Three identical weights lie stacked on the floor plate of a movable robot cell. They steady it, and the robot's controller stands on top. Datum: the stack's centre, x to the rear.

- Together at least 95 kg; each under 40 kg, so that two people can lower it in from above.
- The floor plate has M12 threads, 20 deep, at x ±235, y ±200.
- The controller's 3 mm foot has holes for M8 screws at x ±150, y ±200. They go in from above, 17 deep.
- Neighbours at floor level: a mounting plate's foot at x −266, column gussets at x 275, frame tubes at y ±230.
- The cell may brake hard; nothing may shift.
- Inside a dry cabinet.
- 60 a year: three in each of 20 cells.

Steel plate gives the weight in little height and needs no pattern, which cast iron would for only 60 pieces a year. I laser-cut it from 20 mm S235.

At 510 × 440 mm it leaves at least 10 mm to every neighbour. One plate weighs 51 × 44 × 2 × 7.85 g = 35 kg, so three make 105 kg, and two people can handle each.

Four 13.5 mm holes let M12 screws pass through the whole stack into the floor plate. With 60 mm of ballast and 20 mm of thread, an 80 mm screw fits exactly.

Four M8 threads take the controller. Its screws reach 17 mm down, so they end inside the top plate. Only that plate needs the threads, but all three have them: there is then one part to cut, and the order of stacking doesn't matter. R10 corners are easier on hands and paint.

CAD program (CadQuery, mm):

```python
"""Ballast."""

import cadquery as cq

CLEAR = {2.5: 2.9, 3: 3.4, 4: 4.5, 5: 5.5, 6: 6.6, 8: 9, 10: 11, 12: 13.5}
BALLAST = (510, 440, 20)
BALLAST_SCREWS = (470, 400)
CONTROLLER_SCREWS = (300, 400)


def corners(length, width, middle=(0, 0)):
    return [(middle[0] + i * length / 2, middle[1] + k * width / 2) for i in (-1, 1) for k in (-1, 1)]


plate = (
    cq.Workplane("XY")
    .box(*BALLAST, centered=(True, True, False))
    .edges("|Z")
    .fillet(10)
)
plate = (
    plate.cut(
        cq.Workplane("XY")
        .pushPoints(corners(*BALLAST_SCREWS))
        .circle(CLEAR[12] / 2)
        .extrude(BALLAST[2])
    )
    .cut(
        cq.Workplane("XY")
        .pushPoints(corners(*CONTROLLER_SCREWS))
        .circle(8 / 2)
        .extrude(BALLAST[2])
    )
)

result = plate
```
